Top and bottom of a carton gripper's frame each need a crosspiece. Take x along it, from the gripper's middle.

Three uprights, 20 mm square with an M5 thread in the end, meet its inner face at x = -95, -72 and 95. On the outer face sits a hinge bracket, whose two M5 screws pass through the crosspiece into the uprights at -95 and -72. Also on the outer face, a cylinder bracket is held by two M5 screws at about x = 46 and 70. It must shift a few millimetres, so that the swinging frame can be set square.

The cylinder pulls or pushes with up to 62 N, 55 mm behind the crosspiece's centre. The swinging frame turns about x = -132 and sweeps a 14.2 mm radius there; leave at least 10 mm. The gripper counts against a 5 kg payload. 200 a year.

The cylinder bracket that must shift decides it: slotted 20 mm profile in 6063-T6 lets its nuts slide anywhere along the outer face. It also matches the uprights' width. The stock section does the work, so the piece is only sawn, drilled and tumbled.

It is 210 mm long, which brings both ends flush with the outer uprights at x = ±105. The swinging frame's corner then passes 12.8 mm away.

Three 5.5 mm holes cross it at -95, -72 and 95. On the outer side each is opened to 9.5 mm down to the slot's floor, 6.1 mm deep. At x = 95 the screw head sits on that floor, so an M5 x 25 screw gets 11 mm of thread in the upright. On the outer face it would get only 5 mm. The hinge bracket's longer screws pass through the other two.

The part in CadQuery (millimetres):

```python
"""Fixed rail. The brief's x runs along z here, from the bar's middle; the outer face looks toward +y."""

import cadquery as cq

SIZE, CORNER, BORE = 20, 1.5, 4.2
SLOT = [(3.1, 0), (3.1, 1.8), (5.5, 1.8), (5.5, 3.3), (2.7, 6.1)]  # slot 6 profile
FIXED_RAIL, UPRIGHT_X = 210, (-95, -72, 95)
CLEAR, HEAD = 5.5, 8.5

piece = (
    cq.Workplane("XY")
    .box(SIZE, SIZE, FIXED_RAIL)
    .edges("|Z")
    .fillet(CORNER)
    .faces(">Z")
    .workplane(origin=(0, 0, 0))
    .hole(BORE)
)

side = [(x, SIZE / 2 - depth) for x, depth in SLOT]
slot = (
    cq.Workplane("XY")
    .polyline(side + [(-x, y) for x, y in reversed(side)])
    .close()
    .extrude(FIXED_RAIL / 2, both=True)
)
for turn in (0, 90, 180, 270):
    piece = piece.cut(slot.rotate((0, 0, 0), (0, 0, 1), turn))

# Cross holes whose screw heads lie sunk on the floor of the slot on that side.
floor = SLOT[-1][1]
result = (
    piece.copyWorkplane(cq.Workplane("ZX", origin=(0, SIZE / 2, 0)))
    .pushPoints([(z, 0) for z in UPRIGHT_X])
    .cboreHole(CLEAR, HEAD + 1, floor)
)
```
